A glazed stove door shuts against the firebox's front, and this plate forms that front above the loading opening. With heights from the hearth and widths from the centre line, it runs up to a top plate at 535 mm. The side plates form the opening's edges at 206 mm left and right up to a height of 413 mm, then step back to 223 mm. The window's top edge is an arch, 423 mm high in the middle and 399 mm at 206 mm out. The door's 12.7 mm rope seal follows another arch, its centre 463 mm high in the middle and 440 mm at 206 mm out, and needs smooth, unbroken metal. Air for the glass flows down the plate's back, and smoke must not pass. The yearly number is 2,000.

A straight lower edge at 413 mm would cross the view, since the window rises to 423 mm. So the edge is arched: it rises 22 mm over the 412 mm opening, a radius of about 975 mm. It then clears the window by 12 mm in the middle and 14 mm at the sides, and leaves about 20 mm of flat metal below the rope's inner edge all along.

The plate is 446 mm wide and 122 mm high, with 100 mm left above the crown. Beyond the arch, 17 mm feet at each end stand on the side plates' steps, which set its height for welding.

It is 5 mm S235, laser-cut. The arch costs nothing extra in that process and needs no tool. The butt welds to the side plates are dressed flush where the rope crosses them.

The model, in FreeCAD:

```python
"""Header. z = 0 is the underside of its feet, 413 mm above the hearth; TOP_Z and MOUTH_Z are heights from the hearth."""

import FreeCAD as App
import Part
from FreeCAD import Vector

PLATE = 5
TOP_Z = 535
SEAM_X = 223
MOUTH_X, MOUTH_Z, MOUTH_H, MOUTH_ARCH = 206, 190, 223, 22  # loading opening

height = TOP_Z - MOUTH_Z - MOUTH_H
arch = Part.Arc(
    Vector(-MOUTH_X, 0, 0), Vector(0, 0, MOUTH_ARCH), Vector(MOUTH_X, 0, 0)
).toShape()
outline = Part.makePolygon([
    Vector(MOUTH_X, 0, 0),
    Vector(SEAM_X, 0, 0),
    Vector(SEAM_X, 0, height),
    Vector(-SEAM_X, 0, height),
    Vector(-SEAM_X, 0, 0),
    Vector(-MOUTH_X, 0, 0),
])
header = Part.Face(Part.Wire([arch] + outline.Edges)).extrude(Vector(0, PLATE, 0))

result = header
Part.show(result)
```
